One bracket on the side of a robot's wrist has to carry every line that ends or passes there, and it bolts to two M8 threads in the wall, 135 and 195 mm ahead of the wrist pivot and 8 mm above it. From the same pivot it holds a sleeve saddle (M4, 66 mm apart) 105 mm ahead and 70 mm up; a 40 mm grommet hole for the motor's leads 145 mm ahead and 168 mm up; a cable coupling's saddle (M4, 52 mm apart) 255 mm ahead and 170 mm up; and above that, 38 mm out from the wall and about 295 mm up, an upright M25 conduit fitting. The 9 mm cable and 8 mm hose in the conduit must come off with their plugs on; lines may pull with 200 N, and 300 brackets are made a year.

All the holders but one lie on the wall's plane, and the conduit fitting needs a level seat. One sheet with one fold gives both: an upright face 239 mm wide and 308 mm high, and a flange that reaches 66 mm outward at the top.

The sheet is 4.76 mm S235, thick enough to take the saddles' M4 threads without nuts behind it. If the conduit pulls sideways with 200 N, 288 mm above the screws, the face sees about 70 MPa, averaged over its width at the screw holes.

The fitting's 25.4 mm hole is open to the flange's edge by a 12 mm slot. Once the fitting is lifted out, cable and hose slip sideways through the slot one after the other, and no plug has to be cut off. The sheet is too large to tumble, so its edges are brushed before powder coating.

The part in build123d (millimetres):

```python
"""Shield. The origin lies on the wall's plane, straight out from the wrist pivot; x runs out from the wall, y up, and -z ahead."""

from collections import namedtuple
from build123d import *

DRAFT = 1.5
LEAD_IN = 0.8
CORD, GROOVE_WIDE, GROOVE_DEEP = 3, 3.97, 2.3  # of every O-ring: squeezed 23%, its groove filled to 77%
PITCH = {3: 0.5, 4: 0.7, 5: 0.8, 6: 1, 8: 1.25, 10: 1.5, 12: 1.75, 16: 2, 20: 2.5}
TAP_DRILL = {3: 2.5, 4: 3.3, 5: 4.2, 6: 5, 8: 6.8, 10: 8.5, 12: 10.2, 16: 14, 20: 17.5}
CLEAR = {3: 3.4, 4: 4.5, 5: 5.5, 6: 6.6, 8: 9, 10: 11, 12: 13.5, 16: 17.5, 20: 22}
SHIELD_SCREWS = [(-195, 8), (-135, 8)]
SLEEVE_D, CONDUIT_D = 40, 26  # the silver sleeve, the gripper's black conduit
SADDLE_SCREW = 4
SADDLE_SCREWS = 33
X, Y, Z = Vector(1, 0, 0), Vector(0, 1, 0), Vector(0, 0, 1)
SUBTRACT = Mode.SUBTRACT


def outline(nodes):
    """A face through corners (x, y), rounded corners (x, y, radius) and arcs ("via", x, y)."""
    points = [node[1:] if node[0] == "via" else node[:2] for node in nodes]
    if sum(a[0] * b[1] - a[1] * b[0] for a, b in zip(points, points[1:] + points[:1])) < 0:
        nodes = nodes[::-1]
    edges, count = [], len(nodes)
    for k, node in enumerate(nodes):
        after = nodes[(k + 1) % count]
        if node[0] == "via":
            edges.append(Edge.make_three_point_arc(nodes[k - 1][:2], node[1:], after[:2]))
        elif after[0] != "via":
            edges.append(Edge.make_line(node[:2], after[:2]))
    face = Face(Wire(edges))
    for x, y, radius in (node for node in nodes if len(node) == 3 and node[0] != "via"):
        face = face.fillet_2d(radius, [face.vertices().sort_by_distance((x, y, 0))[0]])
    return face


def slab(face, z0, z1, edge=0, draft=DRAFT, on=Plane.XY):
    """The face drawn from z0 to z1 of a plane; it narrows by the draft, and its far edge is rounded."""
    high = Z * abs(z1 - z0)
    solid = Solid.extrude_taper(face, high, draft) if draft else Solid.extrude(face, high)
    if edge:
        solid = solid.fillet(edge, solid.faces().filter_by(Axis.Z).sort_by(Axis.Z)[-1].edges())
    return (solid if z1 > z0 else solid.mirror(Plane.XY)).moved(on.location * Pos(0, 0, z0))


def facing(at, way):
    """The place at a point whose z runs along a direction."""
    return Plane(origin=at, z_dir=way, x_dir=X if abs(Vector(way).normalized().X) < 0.9 else Y).location


def spun(profile, at=(0, 0, 0), way=Z):
    """A profile of (radius, height) nodes, revolved."""
    return Solid.revolve(outline(profile).moved(Rot(90, 0, 0)), 360, Axis.Z).moved(facing(at, way))


def block(x0, y0, z0, x1, y1, z1):
    return Solid.make_box(abs(x1 - x0), abs(y1 - y0), abs(z1 - z0), Plane((min(x0, x1), min(y0, y1), min(z0, z1))))


Holes = namedtuple("Holes", "points into d deep kind sink fine cone", defaults=("plain", None, None, None))
Seat = namedtuple("Seat", "at up d deep cored fit", defaults=(0, False))
Flat = namedtuple("Flat", "at up long wide deep")
Groove = namedtuple("Groove", "at up bore")


def tapped(points, into, size, deep, through=False):
    return Holes([Vector(p) for p in points], into, size, deep, "tapped through" if through else "tapped")


def drilled(points, into, d, deep, sink=None):
    return Holes([Vector(p) for p in points], into, d, deep, "plain", sink)


def ring(bore, outer, z0, z1):
    return spun([(bore / 2, z0), (outer / 2, z0), (outer / 2, z1), (bore / 2, z1)])


def tap_drill(holes):
    return holes.d - holes.fine if holes.fine else TAP_DRILL[holes.d]


def pilot_depth(holes):
    return holes.deep + 3 * (holes.fine or PITCH[holes.d]) * (holes.kind == "tapped") if "tapped" in holes.kind else holes.deep


def cut(features):
    """Takes a table of seats, flats, grooves and holes out of the piece that is being built. Threads are plain."""
    tools = []
    for f in features.values():
        if isinstance(f, Seat):
            r, lead = f.d / 2, LEAD_IN * f.fit
            mouth = [(r, f.deep - lead), (r + lead, f.deep)] if lead else [(r, f.deep)]
            tools.append(spun([(0, 0), (r, 0), *mouth, (0, f.deep)], f.at, f.up))
        elif isinstance(f, Flat):
            tools.append(block(-f.long / 2, -f.wide / 2, 0, f.long / 2, f.wide / 2, f.deep).moved(facing(f.at, f.up)))
        elif isinstance(f, Groove):
            tools.append(ring(f.bore + CORD - GROOVE_WIDE, f.bore + CORD + GROOVE_WIDE, -GROOVE_DEEP, 0).moved(facing(f.at, f.up)))
        else:
            steps = [(f.sink[0] / 2, -2), (f.sink[0] / 2, f.sink[1]), (f.d / 2, f.sink[1])] if f.sink else [(f.cone / 2, 0), (f.d / 2, (f.cone - f.d) / 2)] if f.cone else [(f.d / 2, 0)]
            steps += [(f.d / 2, f.deep)] + [(tap_drill(f) / 2, z) for z in (f.deep, pilot_depth(f))] if f.kind == "tapped" else [(f.d / 2, f.deep)]
            tools += [spun([(0, steps[0][1]), *steps, (0, steps[-1][1])], p, f.into) for p in f.points]
    add(tools, mode=SUBTRACT)


SHEET = 4.76
SHIELD_GROMMET = (34, 40, SHEET)


def bent(path, thick, radius, z0, z1):
    """A strip along a polyline of its middle, bent round an inside radius, from z0 to z1."""
    sides = ([], [])
    for k, p in enumerate(map(Vector, path)):
        ways = [(Vector(b) - Vector(a)).normalized() for a, b in zip(path[max(k - 1, 0):k + 1], path[max(k, 1):k + 2])]
        normal = sum((Vector(-w.Y, w.X) for w in ways), Vector()).normalized()
        turn = ways[0].cross(ways[-1]).Z
        for s, nodes in zip((1, -1), sides):
            at = p + normal * (s * thick / 2 / normal.dot(Vector(-ways[0].Y, ways[0].X)))
            nodes.append((at.X, at.Y, radius + thick * (s * turn < 0)) if abs(turn) > 1e-9 else (at.X, at.Y))
    return slab(outline(sides[0] + sides[1][::-1]), z0, z1, 0, 0)


Bent = namedtuple("Bent", "path thick z0 z1 holes slot", defaults=(None,))
BEND_R = 5
SHEET_CORNER = 8
SHIELD_TOP, SHIELD_SADDLE, SHIELD_GLAND, SHIELD_HOLE, COUPLING_Z = 296, (-105, 70), (-255, 38), (-145, 168), 170
SHIELD = Bent([(SHEET / 2, -12), (SHEET / 2, SHIELD_TOP - SHEET / 2), (66, SHIELD_TOP - SHEET / 2)], SHEET, -305, -66,
              {"coupling": tapped([(0, COUPLING_Z, SHIELD_GLAND[0] + s * (SADDLE_SCREWS - (SLEEVE_D - CONDUIT_D) / 2)) for s in (-1, 1)], X, SADDLE_SCREW, SHEET, True),
               "screws": drilled([(0, z, x) for x, z in SHIELD_SCREWS], X, CLEAR[8], SHEET), "saddle": tapped([(0, SHIELD_SADDLE[1] + s * SADDLE_SCREWS, SHIELD_SADDLE[0]) for s in (-1, 1)], X, SADDLE_SCREW, SHEET, True),
               "gland": drilled([(SHIELD_GLAND[1], SHIELD_TOP, SHIELD_GLAND[0])], -Y, 25.4, SHEET), "J4 leads": drilled([(0, SHIELD_HOLE[1], SHIELD_HOLE[0])], X, SHIELD_GROMMET[1], SHEET)},
              ("gland", 12))  # with the gland lifted out of its hole, the gripper's lead and hose leave sideways, so the conduit comes off with their plugs on
piece = SHIELD

with BuildPart() as part:
    add(bent(piece.path, piece.thick, BEND_R, piece.z0, piece.z1))
    fillet([part.edges().sort_by_distance((*end, z))[0] for end in (piece.path[0], piece.path[-1]) for z in (piece.z0, piece.z1)], SHEET_CORNER)
    cut(piece.holes)
    if piece.slot:
        hole, half = piece.holes[piece.slot[0]].points[0], piece.slot[1] / 2
        add(block(hole.X, hole.Y, hole.Z - half, piece.path[-1][0], hole.Y - piece.thick, hole.Z + half), mode=SUBTRACT)

result = part.part
```
